A robot's floor track is built from modules, and this plate closes each end of a module and joins it to the like plate of the next, 6 mm away across a shimmed gap. It ties together two box beams, 120 wide and 200 high, that stand 20 mm above the floor with their centres 150 mm each side of the track's middle; after joining, a cutter mills the beams' tops to 217 above the floor and runs out over the ends. A cover bracket is held on the inner face by two M8 screws, 196 above the floor and 30 each side of the middle, a guide block crosses the joint above one beam with up to 10 kN, and 1,600 plates are needed a year.

Laser-cut S235 plate, 15 mm thick, suits a flat piece that is welded in and takes threads. It is 436 mm wide against 420 across the beams, which leaves 8 mm each side for a fillet weld. Its top edge ends at 216 mm, 1 mm under the milled level, so the cutter never touches it.

Four 13.5 mm holes on a 136 mm square take M12 bolts. They lie between the beams, where a spanner reaches them. Two 12 mm dowel holes, 136 mm apart at mid-height, keep the modules in line. If the dowels alone carried the block's 10 kN, 150 mm from the middle, the nearer would take 10 × (1 + 150 / 68) / 2 = 16 kN, or 142 MPa. They are reamed last, from a jig on the milled seats, so they follow the rails and not the welds.

The bracket's M8 threads go right through the plate. A 90 mm hole is cut in the middle.

The part in FreeCAD (millimetres):

```python
"""Bulkhead, drawn lying down: x is measured from the track's middle, y is the height above the floor, and the inner face is at z = 15."""

import math
import FreeCAD as App
import Part
from FreeCAD import Vector

CLEARANCE = {3: 3.4, 4: 4.5, 5: 5.5, 6: 6.6, 8: 9, 10: 11, 12: 13.5, 16: 18}


def polar(r, angle):
    return r * math.cos(math.radians(angle)), r * math.sin(math.radians(angle))


def ring(pcd, count, first=0, x=0, y=0):
    return [(x + u, y + v) for u, v in (polar(pcd / 2, first + k * 360 / count) for k in range(count))]


def corners(a, b, x=0, y=0):
    return [(x + i * a / 2, y + j * b / 2) for i, j in ((-1, -1), (1, -1), (1, 1), (-1, 1))]


FOOT = (740, 100, 20)
BULKHEAD_T = 15
BEAM = dict(h=200)
RIB = 3  # the seats are milled so deep; the rib left between them is the reference edge of rail and rack
BEAM_TOP = BEAM["h"] - RIB
CARRIER_SCREWS = [(-30, 196), (30, 196)]
BULKHEAD = (436, BEAM_TOP - 1)  # it ends under the seats, so that the cutter passes over it
BULKHEAD_Z = FOOT[2] + BULKHEAD[1] / 2
BULKHEAD_BOLTS, BULKHEAD_WINDOW = corners(136, 136, 0, BULKHEAD_Z), 90
BED_DOWEL = (12, 35)
BULKHEAD_HOLES = {"carrier": (CARRIER_SCREWS, 8),
                  "dowel": (ring(136, 2, 0, 0, BULKHEAD_Z), BED_DOWEL[0])}


def drill(places, d):
    """Cutters of diameter d that pass through the whole plate."""
    return [Part.makeCylinder(d / 2, BULKHEAD_T + 2, Vector(x, y, -1)) for x, y in places]


plate = Part.makeBox(*BULKHEAD, BULKHEAD_T, Vector(-BULKHEAD[0] / 2, BULKHEAD_Z - BULKHEAD[1] / 2, 0))
cutters = drill([(0, BULKHEAD_Z)], BULKHEAD_WINDOW)
cutters += drill(BULKHEAD_BOLTS, CLEARANCE[12])
for places, d in BULKHEAD_HOLES.values():
    cutters += drill(places, d)

result = plate.cut(cutters)
Part.show(result)
```
